This covers the rear part of an open battery tray against splashes and dropped tools, and lets any gas from the sealed batteries escape. The tray is 274 mm wide, and its side walls end in flat lips with screw holes 127 mm to each side of the middle, 25 and 328 mm from the tray's rear face; its rear wall stops 44.5 mm below the lips, and the hold-down rods end 1.5 mm below their top. A second lid covers the front, up to 367 mm from the rear face, and hydraulic cylinders pass 142.5 mm from the middle on both sides. Sixty are needed a year, for a dusty, wet site.

Three sides need a turned-down edge and the fourth meets the other lid, so one blank with three bends is enough. I cut and fold it from 1.5 mm galvanised sheet, which needs no paint.

The sides drop 20 mm outside the tray with 0.5 mm of play. That makes the lid 278 mm wide and leaves 3.5 mm to each cylinder. The rear edge drops 52 mm, because the tray's end wall is low; it laps that wall by 6 mm. At the front the lid stops 1 mm short of its neighbour.

Four 4.5 mm holes take the screws. A row of nineteen 4 mm holes near the front edge gives 240 mm² for gas, and each is too small for one of the lid's own 4.2 mm screws to drop through. The corners stay open, with no welding.

The part in FreeCAD (millimetres):

```python
"""Battery lid.

Its top lies at z = 0 and its rear face at y = 0, 2 mm behind the tray's rear face; y runs toward the other lid.
BOX_Y, LID_SEAM, LID_SCREW_YS and VENT_Y are places along the machine, where the tray's rear face lies at 1000.
"""

import math

import FreeCAD as App
import Part
from FreeCAD import Vector

SIDES = (1, -1)
CLEAR = {3: 3.4, 4: 4.5, 5: 5.5, 6: 6.6, 8: 9, 10: 11, 12: 13.5}
COVER_GAP = 0.5
BOX_W = 274
BOX_Y = (552, 1000)
BOX_T = 1.5
BOX_R = 1.5
LID_SKIRT = 20
LID_END = 52
LID_SEAM = 633
LID_SCREW_X, LID_SCREW_YS = BOX_W / 2 - 10, (575, 672, 975)
VENT_D, VENT_PITCH, VENTS, VENT_Y = 4, 12, 19, 652


def outline(corners):
    """A face through corners (x, y) or (x, y, radius)."""
    points = [Vector(c[0], c[1], 0) for c in corners]
    arcs, ends = [], []
    for i, corner in enumerate(corners):
        point = points[i]
        if len(corner) == 2:
            arcs.append([])
            ends.append((point, point))
            continue
        radius = corner[2]
        a = (points[i - 1] - point).normalize()
        b = (points[(i + 1) % len(points)] - point).normalize()
        half = a.getAngle(b) / 2
        reach = radius / math.tan(half)
        start, end = point + a * reach, point + b * reach
        middle = point + (a + b).normalize() * (radius / math.sin(half) - radius)
        arcs.append([Part.Arc(start, middle, end).toShape()])
        ends.append((start, end))
    edges = []
    for i, (start, end) in enumerate(ends):
        edges.append(Part.LineSegment(ends[i - 1][1], start).toShape())
        edges += arcs[i]
    return Part.Face(Part.Wire(edges))


def folded(line, t, r):
    """The section of a sheet of thickness t that lies to the left of line, bent to the inside radius r."""
    ways = [(Vector(*b) - Vector(*a)).normalize() for a, b in zip(line, line[1:])]
    near, far = [], []
    for point, a, b in zip(line, ways[:1] + ways, ways + ways[-1:]):
        across = Vector(*point) + Vector(-a.y - b.y, a.x + b.x, 0) * (t / (1 + a.dot(b)))
        turn = a.cross(b).z
        radii = [(), ()] if abs(turn) < 1e-6 else [(r + t,), (r,)] if turn > 0 else [(r,), (r + t,)]
        near.append((*point, *radii[0]))
        far.append((across.x, across.y, *radii[1]))
    return outline(near + far[::-1])


def mirrored(corners):
    """The right half of an outline and its image."""
    return corners + [(-c[0], *c[1:]) for c in corners[::-1]]


LID_YS = (BOX_Y[0] - BOX_T - COVER_GAP, BOX_Y[1] + BOX_T + COVER_GAP)
length = LID_YS[1] - LID_SEAM - 1
screws = [LID_YS[1] - y for y in LID_SCREW_YS[1:]]
vents = [LID_YS[1] - VENT_Y]

x, bend = BOX_W / 2 + COVER_GAP + BOX_T, BOX_T + BOX_R

section = folded(mirrored([(x, -LID_SKIRT), (x, 0)]), BOX_T, BOX_R)
section.Placement = App.Placement(Vector(0, bend, 0), App.Rotation(Vector(1, 0, 0), 90))
cover = section.extrude(Vector(0, length - bend, 0))

half_width = x - bend - COVER_GAP
section = folded([(length, 0), (0, 0), (0, -LID_END)], BOX_T, BOX_R)
section.Placement = App.Placement(Vector(-half_width, 0, 0), App.Rotation(Vector(1, 1, 1), 120))
cover = cover.fuse(section.extrude(Vector(2 * half_width, 0, 0))).removeSplitter()

holes = [
    Part.makeCylinder(CLEAR[4] / 2, BOX_T + 2, Vector(s * LID_SCREW_X, y, -BOX_T - 1))
    for s in SIDES
    for y in screws
]
for y in vents:
    for i in range(VENTS):
        vent_x = (i - (VENTS - 1) / 2) * VENT_PITCH
        holes.append(Part.makeCylinder(VENT_D / 2, BOX_T + 2, Vector(vent_x, y, -BOX_T - 1)))

result = cover.cut(holes)
Part.show(result)
```
